On one side of a robot wrist, a loop of cable rolls in a dry, open pocket as the joint swings. We need the cover for that pocket, 1,500 a year.

Take the joint axis as the origin, with x toward the forearm. The pocket's flat face has a 47.5 mm radius end about the origin, is 103 mm high at x = 46, and narrows through hollow flanks of 100 mm radius and 20 mm radius corners centred on (151, ±18) to a 15 mm radius end centred on x = 174. Six M4 threads stand at (163, ±23), (62, ±44.5) and (-33, ±27). A 0.5 mm gasket lies on the face.

Cables and their holder rise 11 mm above the face. The holder reaches 24 mm from the joint axis. The cable loop, 5.7 mm thick, is drawn at least 9 mm inside the face's outline, and 12 mm inside it where it passes the two screws at x = 62. Its clips rise only 3.4 mm and keep 7 mm inside. The cover may stand out 22 mm at most. It carries no load except knocks from the cell, and must keep out dust and splashes to IP54.

A shallow shell with a sealed rim does the job. It is gravity die cast in A356, faced on the joint, drilled and painted. The sides lean in all the way up to the crown, so the casting leaves the die freely and has no sharp edge to catch a knock.

The crown stands 18 mm over the pocket's face and is 3.5 mm thick. That puts the ceiling 14.5 mm up, 3.5 mm above the moving cables. Sideways the loop has less room: as drawn it passes the sloping wall by about 1.5 mm and both screw bosses at x = 62 by under 1 mm, so it may rub there as the joint swings. Before the die is cut, swing the joint through its whole range under a printed cover, and lead the loop further in if it touches. The rim leaves a land 4.5 mm wide for the gasket, and widens to a boss round each screw.

The six screw heads sit in notches 8.5 mm wide that open outward, which a straight cutter reaches from above. Each head seats 5 mm over the face, so only 4.6 mm of metal is clamped and a short M4 x 12 is enough.

The model, in CadQuery:

```python
"""Cable cover. z runs outward along the joint axis from the wrist's middle plane; the pocket's face lies at z = 56."""

import math
import cadquery as cq

GASKET_GAP = 0.4
SCREWS = {2: (0.4, 3.8, 1.5, 2.4), 2.5: (0.45, 4.5, 2, 2.9), 3: (0.5, 5.5, 2.5, 3.4), 4: (0.7, 7, 3, 4.5), 5: (0.8, 8.5, 4, 5.5), 6: (1, 10, 5, 6.6), 8: (1.25, 13, 6, 9)}


def both(half):
    """A list of places (x, y, ...) and their mirror images across x, in order round the origin."""
    return half + [(x, -y, *rest) for x, y, *rest in half[::-1] if y]


def polar(radius, angle):
    return radius * math.cos(math.radians(angle)), radius * math.sin(math.radians(angle))


CABLE_FACE = 56
CABLE_CHEEK = both([(174, 0, 15), (151, 18, 20), (118, 139, -100), (46, -10, 61.5), (0, 0, 47.5)])
CABLE_COVER_SCREWS = both([(163, 23), (62, 44.5), (-33, 27)])
OUTWARD = (41, 76, 141, -141, -76, -41)  # direction, in degrees, from each screw to the outline
CABLE_DOME = [(CABLE_FACE + GASKET_GAP, 0), (60, 0.7), (63.5, 2.2), (67, 4.8), (70.5, 8.5), (74, 14)]
CABLE_HOLLOW = [(CABLE_FACE + GASKET_GAP, 4.5), (60, 5), (63, 6.3), (65.7, 8.3), (68.2, 11), (70.5, 14)]
COVER_SEAT, NOTCH_W, COVER_LOBE = 5, 8.5, (8, 6.8)  # screw heads over the pocket's face; notch; boss at its root and end


def band_arcs(circles, inset=0.0):
    """Start, middle and end of the arc that a taut band lays on each circle, counter-clockwise."""
    rings = [(x, y, r - inset) for x, y, r in circles]
    leave = [math.degrees(math.atan2(b[1] - a[1], b[0] - a[0]) - math.acos((a[2] - b[2]) / math.dist(a[:2], b[:2]))) for a, b in zip(rings, rings[1:] + rings[:1])]
    arcs = []
    for k, (x, y, r) in enumerate(rings):
        wrap = (leave[k] - leave[k - 1]) % 360 - (360 if r < 0 else 0)
        arcs.append([(x + u, y + v) for u, v in (polar(r, leave[k - 1] + share * wrap) for share in (0, 0.5, 1))])
    return arcs


def outline(circles, inset=0.0, level=0.0):
    arcs = band_arcs(circles, inset)
    sketch = cq.Workplane("XY", origin=(0, 0, level)).moveTo(*arcs[0][0])
    for (_, middle, end), following in zip(arcs, arcs[1:]):
        sketch = sketch.threePointArc(middle, end).lineTo(*following[0])
    return sketch.threePointArc(*arcs[-1][1:]).close().val()


def dome(sections):
    """A loft through the cheek's outline, inset by a given amount at each level."""
    return cq.Workplane(obj=cq.Solid.makeLoft([outline(CABLE_CHEEK, inset, level) for level, inset in sections]))


def notches(places, width, level):
    """Screw pockets that open toward an outline."""
    pockets = []
    for (x, y), angle in zip(places, OUTWARD):
        u, v = polar(width / 2, angle)
        pockets.append(cq.Workplane("XY", origin=(x + u, y + v, level)).slot2D(2 * width, width, angle).extrude(15))
    return pockets


def cable_cover_blank():
    hollow = dome(CABLE_HOLLOW)
    for x, y in CABLE_COVER_SCREWS:
        boss = cq.Solid.makeCone(*COVER_LOBE[::-1], 16, cq.Vector(x, y, CABLE_FACE))
        hollow = hollow.cut(cq.Workplane(obj=boss))
    return dome(CABLE_DOME).cut(hollow)


cover = cable_cover_blank()
for notch in notches(CABLE_COVER_SCREWS, NOTCH_W, CABLE_FACE + COVER_SEAT):
    cover = cover.cut(notch)

screw_holes = (
    cq.Workplane("XY", origin=(0, 0, CABLE_FACE))
    .pushPoints(CABLE_COVER_SCREWS)
    .circle(SCREWS[4][3] / 2)
    .extrude(20)
)

result = cover.cut(screw_holes)
```
